This plate closes the rear of a welding robot's base and carries its two cable sockets, a hatch for the backup cells and a small circuit board; 400 a year are needed. Seen from inside and measured from the plate's centre, the base has a 300 × 126 mm recess round a 260 × 90 opening, with M5 threads at x = -138, 22 and 138, y = ±53. The power socket at (-55, 23) needs a 112 × 36 cut-out and M4 fixings on 130 × 32. The signal socket at (80, 23) needs 65 × 36 and M4 on 83 × 32. The hatch at (-58, -28) needs a 120 × 44 window and M4 on 134 × 40. The board at (65, -22) stands on four press-in posts for 4.2 mm holes, on 59 × 35. An M5 earth screw goes at (24, 4). Plugs are pushed and pulled by hand, amid dust and spatter.

Everything here is openings and threads in one plane, so the piece is a flat laser-cut blank in S235, drilled, tapped and painted. Before painting, the threads are plugged and a 12 mm round at the earth screw is masked on the inner face, since its 10 mm lock washer must bite into bare metal. No tool has to be paid for at 400 a year.

Thickness follows from the threads. At 5 mm an M4 has seven turns and an M5 six, so sockets, hatch and earth screw need no nuts behind the plate. The hatch's could not be held once the plate is on the base.

The outline is 296 × 122 mm with 5 mm corners, which leaves 2 mm all round in the recess. The six fixing holes are 5.5 mm.

The narrowest strip between two cut-outs is that from the power socket's to the hatch window, where 11 mm of plate remains. Another 11 mm remains between window and lower edge. The cut-outs have 3 mm corners and the window 4 mm.

CAD program (OpenSCAD, mm):

```openscad
// Connector plate, seen from inside. The origin lies 80 below the plate's centre, on the outer face; z points into the base.

$fn = 96;

CLEAR_5 = 5.5;
PANEL_W = 296;
PANEL_H = 120;
PANEL_T = 5;
PANEL_Z = 80;
// Socket: at, cutout, holes
POWER_SOCKET = [[-55, 103], [112, 36], [130, 32]];
SIGNAL_SOCKET = [[80, 103], [65, 36], [83, 32]];
EARTH_AT = [24, 84];
CELL_AT = [-58, 52];
HATCH_WINDOW = [120, 44];
HATCH_HOLES = [134, 40];
BOARD_AT = [65, 58];
BOARD_HOLES = [59, 35];

function grid(size, about = [0, 0]) =
    [for (s = [[1, 1], [-1, 1], [-1, -1], [1, -1]])
        about + [s[0] * size[0], s[1] * size[1]] / 2];

module centred(at, size, r) {
    translate(at)
        offset(r = r)
            square([size[0] - 2 * r, size[1] - 2 * r], center = true);
}

module holes(spots, d) {
    for (at = spots)
        translate(at)
            circle(d = d);
}

PANEL_SPOTS = [for (y = [-138, 22, 138], z = [-53, 53]) [y, PANEL_Z + z]];
SOCKETS = [POWER_SOCKET, SIGNAL_SOCKET];
SOCKET_SPOTS = [for (socket = SOCKETS) each grid(socket[2], socket[0])];
HATCH_SPOTS = grid(HATCH_HOLES, CELL_AT);

linear_extrude(height = PANEL_T)
    difference() {
        centred([0, PANEL_Z], [PANEL_W, PANEL_H + 2], 5);

        // holes
        holes(PANEL_SPOTS, CLEAR_5);
        holes(grid(BOARD_HOLES, BOARD_AT), 4.2);

        // tapped
        holes(SOCKET_SPOTS, 4);
        holes(HATCH_SPOTS, 4);
        holes([EARTH_AT], 5);

        // openings
        for (socket = SOCKETS)
            centred(socket[0], socket[1], 3);
        centred(CELL_AT, HATCH_WINDOW, 4);
    }
```
